- One ring closes each end of a magnet rotor, keeps the magnets from moving along, and takes the balancing weights.
- Rotor: 9.3 kg, 3,000 rpm, to be balanced to G2.5 in two planes.
- Datum: the end face of the core, on the shaft axis. The shaft's seat is 48 mm.
- Magnet ends lie between 42.5 and 47.5 mm radius. The ring must not short their flux to the core.
- A glass band is wound at 95 mm diameter and runs 2 mm onto the ring.
- The rotor enters through a 97 mm bore. At the front, a fixed lip with a 78 mm opening stands 5 mm from the core.
- Temperature up to about 115 °C.
- 12,000 a year.

Ordinary steel would bridge the magnets' ends, so the ring is 304 stainless, blanked from 4 mm plate. That leaves 1 mm to the fixed lip. The outside is 95 mm, level with the magnets' crowns, which covers their ends and carries the band.

G2.5 at 3,000 rpm allows 2.5 / 314 x 9.3 kg, about 74 g mm in all. Twelve M5 holes on a 66 mm circle take set screws 5 mm long, of about 0.5 g, worth about 16 g mm each, fine enough steps. Adding screws makes no chips near the magnets, as drilling would. Screws that stand out 1 mm pass inside the lip's opening.

The bore is turned to 47.91 mm, 0.09 tight. Stainless grows more than the shaft and loses about 0.025 mm of that at 115 °C. An elastic sum puts the bore beyond 304's yield, so it will give a little; the remaining grip is to be tested. A chamfer on one side starts the press fit.

The model, in CadQuery:

```python
"""Balancing ring. Its origin is on the face without the chamfer, which lies on the core at the front; at the rear the chamfered face does."""

import cadquery as cq

core_seat_d = 48
rotor_d = 95
balance_t = 4
ring_bore = core_seat_d - 0.09
trim_circle = 66
trim_holes = 12
trim_d = 5

result = (
    cq.Workplane("XY")
    .circle(rotor_d / 2)
    .circle(ring_bore / 2)
    .extrude(balance_t)
    .faces(">Z")
    .edges(cq.selectors.RadiusNthSelector(0))
    .chamfer(0.3)
    .faces(">Z")
    .workplane(origin=(0, 0, 0))
    .polarArray(trim_circle / 2, 0, 360, trim_holes)
    .hole(trim_d)
)
```
